A sliding release sleeve on an air socket is driven by a coil spring round the socket's barrel. This part keeps dirt and fingers off the spring, guides the sleeve's rear end and limits its pull. Distances are forward from the face of the socket's hexagon, against which the spring holds the part.

- Barrel: 18.8 mm across. The hexagon's face is 21.8 across.
- Spring: 21.35 mm outside, widening to nearly 22.2 as it closes. Its rear end sits at 1.0.
- Sleeve: the skirt is bored 23.4. An inner shoulder, 22.2 to 23.4 across, must be stopped at 6.1.
- With the sleeve fully forward, the skirt's end is at 4.3 and must still overlap this part.
- Loads: 13 N from the spring, 45 N from the hand.
- Needed: 100,000 a year.

Between the widened spring and the skirt there is only about 0.6 mm a side, so the wall has to be thin and true. The cup is turned from free-cutting steel tube, 11SMnPb30, with bore and outside cut in one chucking, then nickel plated.

It is 23.2 mm outside and 22.2 inside, which leaves a 0.5 mm wall and 0.1 mm of play to the skirt. The front edge stops the sleeve. Its flat measures about 21 mm² after the chamfers, so a 45 N pull presses on it with only 2 MPa.

A 1 mm floor carries the spring and is bored 19.0 mm to slip over the barrel. At 6.1 mm long, the cup still overlaps the skirt by 1.8 mm when the sleeve is forward. The outside tapers at the rear to meet the hexagon's face, and the bore's rear edge is chamfered to clear the corner there.

The part in CadQuery (millimetres):

```python
"""Spring cup.

It lies along z, its front edge at z = 0 and the hexagon's face at z = -6.1; forward is +z.
A name in _AT is a depth behind the barrel's nose.
"""

from math import radians, tan
import cadquery as cq

PLAY, EDGE, SLOPE = 0.1, 0.2, tan(radians(30))
BODY_CORNER_D = 23
NOSE_D = 18.8
HEX_AT = 19.9
HEX_FRONT_CHAMFER = 1
HEX_FACE_D = BODY_CORNER_D - 2 * HEX_FRONT_CHAMFER * SLOPE
LAND_D = NOSE_D + 2 * PLAY
SPRING_ROOM_D, SKIRT_AT, SKIRT_BORE = 22.2, 13.2, 23.4  # the spring widens as it closes
SLEEVE_PULL = 0.6  # until the skirt's shoulder meets the cup
CUP_AT, CUP_D, CUP_BORE, CUP_FLOOR = SKIRT_AT + SLEEVE_PULL, SKIRT_BORE - 2 * PLAY, LAND_D, 1
CUP_L = HEX_AT - CUP_AT
CUP_OUTSIDE = [(CUP_D - 2 * PLAY, 0), (CUP_D, -PLAY), (CUP_D, (CUP_D - HEX_FACE_D) / 2 - CUP_L), (HEX_FACE_D, -CUP_L)]
CUP_INSIDE = [
    (SPRING_ROOM_D + 2 * PLAY, 0), (SPRING_ROOM_D, -PLAY), (SPRING_ROOM_D, CUP_FLOOR - CUP_L),
    (CUP_BORE, CUP_FLOOR - CUP_L), (CUP_BORE, EDGE - CUP_L), (CUP_BORE + 2 * EDGE, -CUP_L)]


def half(outline):
    """Corners of the half section between an outline and the axis."""
    return [(0, outline[0][1]), *[(d / 2, z) for d, z in outline], (0, outline[-1][1])]


outside = cq.Workplane("XZ").polyline(half(CUP_OUTSIDE)).close().revolve(360, (0, 0), (0, 1))
inside = cq.Workplane("XZ").polyline(half(CUP_INSIDE)).close().revolve(360, (0, 0), (0, 1))

bush = outside.cut(inside)

result = bush
```
